Two of the four propellers on a toy quadcopter turn anticlockwise seen from above, and this is that hand; 600,000 are needed a year. It sits on a spigot 3.8 mm across with flats 3.0 mm apart, which rises 3.8 mm from a 5.5 mm stem and takes a 1.4 mm screw down its axis, with a head 2.7 mm across and 1.16 mm high. Taking the spigot's top as datum, the arm's roof lies 10 mm below, a guard curves round at a radius of 55.6 mm, and the next propellers' axes are 113 mm away. Beside a rear propeller, the body's tail comes within 49.8 mm of the axis and rises to 2.4 mm below the datum. It should lift 30 g at 7,400 rpm on about 3.5 mN·m, and children will touch the blades.

A large propeller lifts with the least power, so it takes most of the room: 93.7 mm across, which leaves 8.8 mm to the guard and 19 mm to a neighbour of the same size. The body's tail sets the limit: it reaches up to the height of the blades' tips, and a rear propeller passes it with 3 mm to spare in plan.

Polypropylene bends in a knock where a stiffer plastic would crack. The three blades don't overlap in plan, so a two-part tool can part along their edges. They are twisted from about 27° near the hub to 14° near the tip, as the tip moves faster, and thin out from 1.5 to 0.8 mm. Every edge keeps a land 0.6 mm thick, which fills in the mould and is not sharp to touch.

The hub's socket has 0.06 mm of play at each side of the spigot, and its flats take the torque. A web 1.1 mm thick rests on the spigot's top under the screw's head, which is sunk in a recess 1.6 mm deep.

The part in CadQuery (millimetres):

```python
"""Propeller A, which turns anticlockwise seen from above. Its axis is z, and z = 0 lies 38.8 mm below the spigot's top."""

import math
import cadquery as cq

CLEAR_D = 1.6
STEM_D, STEM_TOP = 5.5, 35
SPIGOT_D, SPIGOT_FLATS, SPIGOT_TOP, SPIGOT_PLAY = 3.8, 3, 38.8, 0.12  # the flats drive the propeller, so that its screw bears no torque
HUB_D, HUB_TOP, HUB_RECESS_D, HUB_WEB_TOP = 7.5, 41.5, 4.2, 39.9
HUB_BOTTOM = 37.2  # the hub's rim reaches down to the trailing edges
HUB_FILLET = 1.3
SOCKET_TAPER = 0.6
BLADE_ROOT = [(2.4, 2, 39.7, -1.2, 37.6, 1.5), (7, 3.2, 39.8, -5, 35.7, 1.3), (12.5, 4.2, 39.6, -9.4, 34, 1.1)]
BLADE = [BLADE_ROOT[-1], (23, 5.2, 39.1, -6.6, 34.9, 1), (33, 6, 38.5, -3.8, 35.5, 0.9), (43.5, 6.8, 37.8, -0.9, 35.9, 0.8)]
BLADE_TIP = [BLADE[-1], (45.3, 6.3, 37.6, -0.4, 36, 0.8), (46.3, 4.6, 37.3, -0.1, 36, 0.8), (46.8, 2, 36.7, 0, 36, 0.8)]
CAMBER = 0.07
BLADE_EDGE = 0.6  # a land in place of a sharp edge


def camber_line(row, lift=0.0, edge=0.0):
    """Leading edge, control point and trailing edge of a blade's section, lifted by edge at its ends and by lift in the middle."""
    x, y0, z0, y1, z1, _ = row
    lead, trail = cq.Vector(x, y0, z0), cq.Vector(x, y1, z1)
    middle = (lead + trail) * 0.5 + cq.Vector(0, 0, 2 * (CAMBER * (y0 - y1) + lift) - edge)
    return [lead + cq.Vector(0, 0, edge), middle, trail + cq.Vector(0, 0, edge)]


def blade_section(row):
    top, under = (camber_line(row, side * row[-1] / 2, side * BLADE_EDGE / 2) for side in (1, -1))
    return cq.Wire.assembleEdges([
        cq.Edge.makeBezier(top),
        cq.Edge.makeLine(top[2], under[2]),
        cq.Edge.makeBezier(under[::-1]),
        cq.Edge.makeLine(under[0], top[0]),
    ])


def blade_part(rows):
    return cq.Solid.makeLoft([blade_section(row) for row in rows])


def socket_outline(play, z):
    r, h = SPIGOT_D / 2 + play, SPIGOT_FLATS / 2 + play
    x = math.sqrt(r**2 - h**2)
    return (
        cq.Workplane("XY", origin=(0, 0, z))
        .moveTo(-x, -h)
        .lineTo(x, -h)
        .threePointArc((r, 0), (x, h))
        .lineTo(-x, h)
        .threePointArc((-r, 0), (-x, -h))
        .close()
        .val()
    )


def make_propeller_a():
    blade = cq.Workplane(obj=blade_part(BLADE_ROOT)).union(blade_part(BLADE)).union(blade_part(BLADE_TIP))

    propeller = (
        cq.Workplane("XZ")
        .moveTo(0, STEM_TOP + 0.2)
        .lineTo(STEM_D / 2, STEM_TOP + 0.2)
        .lineTo(STEM_D / 2 + 0.05, STEM_TOP + 0.8)
        .lineTo(HUB_D / 2, HUB_BOTTOM)
        .lineTo(HUB_D / 2, HUB_TOP - HUB_FILLET)
        .tangentArcPoint((HUB_D / 2 - HUB_FILLET, HUB_TOP), relative=False)
        .lineTo(0, HUB_TOP)
        .close()
        .revolve(360, (0, 0, 0), (0, 1, 0))
    )
    for angle in (0, 120, 240):
        propeller = propeller.union(blade.rotate((0, 0, 0), (0, 0, 1), angle))

    # the socket widens towards the stem
    widening = (SPIGOT_TOP - STEM_TOP) * math.tan(math.radians(SOCKET_TAPER))
    socket = cq.Solid.makeLoft([
        socket_outline(SPIGOT_PLAY / 2, SPIGOT_TOP),
        socket_outline(SPIGOT_PLAY / 2 + widening, STEM_TOP),
    ])
    return (
        propeller.cut(cq.Workplane(obj=socket))
        .faces(">Z")
        .workplane(origin=(0, 0, HUB_TOP))
        .cboreHole(CLEAR_D, HUB_RECESS_D, HUB_TOP - HUB_WEB_TOP)
    )


result = make_propeller_a()
```
